- Partition at the rear of a robot joint: holds two encoder read heads, steadies a turning cable tube and cools the drive board.
- Datum: joint axis.
- Housing: bore 150.
- Tube: ball bearing 37 outside, 4 wide, about 20 rpm.
- Supports: four M3 studs on a 106 circle, at 45°.
- Read heads on the gear side: at radius 36 (90°) and 24 (270°), two M3 threads each, 11 apart across the radius.
- Drive board: 118 across, 3 above the other side. Its hot transistors lie over a patch 48 x 22, centred at radius 43 (90°), through a soft pad.
- Cables: a bundle about 26 wide passes at 0°, motor and encoder leads at 180°, both outside radius 41.
- 600 a year.

Heat and alignment both ask for one solid plate that touches the housing. I choose 5 mm 6061-T6, which conducts well. The laser cuts the outline, but it cannot hold a bearing fit, so rim and bore are milled.

The rim is 149.96 for a 150 bore. Thermal paste fills the gap, and the heat goes from the pad through the plate into the housing. The bearing's bore is 37.01, and its 4 mm width lies within the plate's 5.

Cables pass in two notches, 30 wide, open at the rim and reaching in to radius 41. They cost only about 46° of the rim's contact. As they are open, the plate can be fitted past leads that already carry plugs.

The width comes from the notch at 0°: the bundle's outermost cable reaches 13.75 from the middle. A notch 26 wide would cost only about 40° of the rim, but it reaches 13, and would press the cable 0.75 into its edge. At 30 wide the cable has 1.25 to spare. The edges of both notches are broken by 0.5, so that no cable rubs on a bare cut edge.

The same cable passes the drive board's notch at 0°, which is 26 wide too. I ask the board's designer to make that notch 30 wide.

The read heads' screws are countersunk, so the pad lies flat over them. Rim and bore both have lead-ins.

CAD program (CadQuery, mm):

```python
"""Large encoder plate. Carries the read heads and the tube's bearing. Its rim lies in the housing's bore, on thermal paste, and leads the bridge's heat there."""

import cadquery as cq

CLEAR = {3: 3.4, 4: 4.5, 5: 5.5, 6: 6.6, 8: 9, 10: 11, 12: 13.5}
FIT = 0.04  # play of a pilot or spigot, off the shaft
TRUE = 0.01  # play of a selected seat that centres a gear or a bearing: four of them leave the wave generator 0.02 off centre at most
LEAD = 0.5  # lead-in chamfer
SINK = 0.2  # countersunk heads lie this far under the face
PLATE = 5  # encoder plate

barrel = 160  # the housing's diameter
wall = 5
steady = ("6706", 30, 37)  # bearing at the tube's rear end: name, bore, outside
tracks = (74, 50)  # diameters of the motor's and the output's encoder ring
pcd = 106
mouths = (40, 28)
inside = barrel - 2 * wall

POSTS = 4
HEAD_PITCH = 11
HEAD_IN = 1
NOTCH, NOTCH_BREAK = 30, 0.5  # width of the plate's two notches, whose outermost cable reaches 13.75 from the middle, and the break on their edges


def countersink(size):
    return 2.24 * size + 2 * SINK


# The encoder plate's rim and bore
rim, bore = inside - FIT, steady[2] + TRUE

# A hole for the harness and a notch for leads on each side
notches = (
    cq.Workplane("XY")
    .pushPoints([(rim / 2, 0), (-rim / 2, 0)])
    .rect(rim - 2 * (mouths[0] + 1), NOTCH)
    .extrude(PLATE)
    .edges("|Z")
    .fillet(3)
)
plate = cq.Workplane("XY").circle(rim / 2).circle(bore / 2).extrude(PLATE).cut(notches)

# both notches, on both faces
plate = (
    plate.faces("|Z")
    .edges()
    .filter(lambda e: abs(e.Center().x) > mouths[0])
    .chamfer(NOTCH_BREAK)
)

for d, way in ((rim, 1), (bore, -1)):  # lead-ins
    r = d / 2
    lead_in = (
        cq.Workplane("XZ")
        .polyline([(r - way * LEAD, 0), (r + way * LEAD, 0), (r + way * LEAD, 2 * LEAD)])
        .close()
        .revolve(360, (0, 0, 0), (0, 1, 0))
    )
    plate = plate.cut(lead_in)

# The read heads hang under the plate, each over the track of its ring
head_y = (tracks[0] / 2 - HEAD_IN, -(tracks[1] / 2 - HEAD_IN))
head_screws = [(x, y) for y in head_y for x in (-HEAD_PITCH / 2, HEAD_PITCH / 2)]

plate = (
    plate.faces(">Z")
    .workplane(origin=(0, 0, PLATE))
    .polarArray(pcd / 2, 45, 360, POSTS)
    .hole(3.2)
    .faces(">Z")
    .workplane(origin=(0, 0, PLATE))
    .pushPoints(head_screws)
    .cskHole(CLEAR[3], countersink(3), 90)
)

result = plate
```
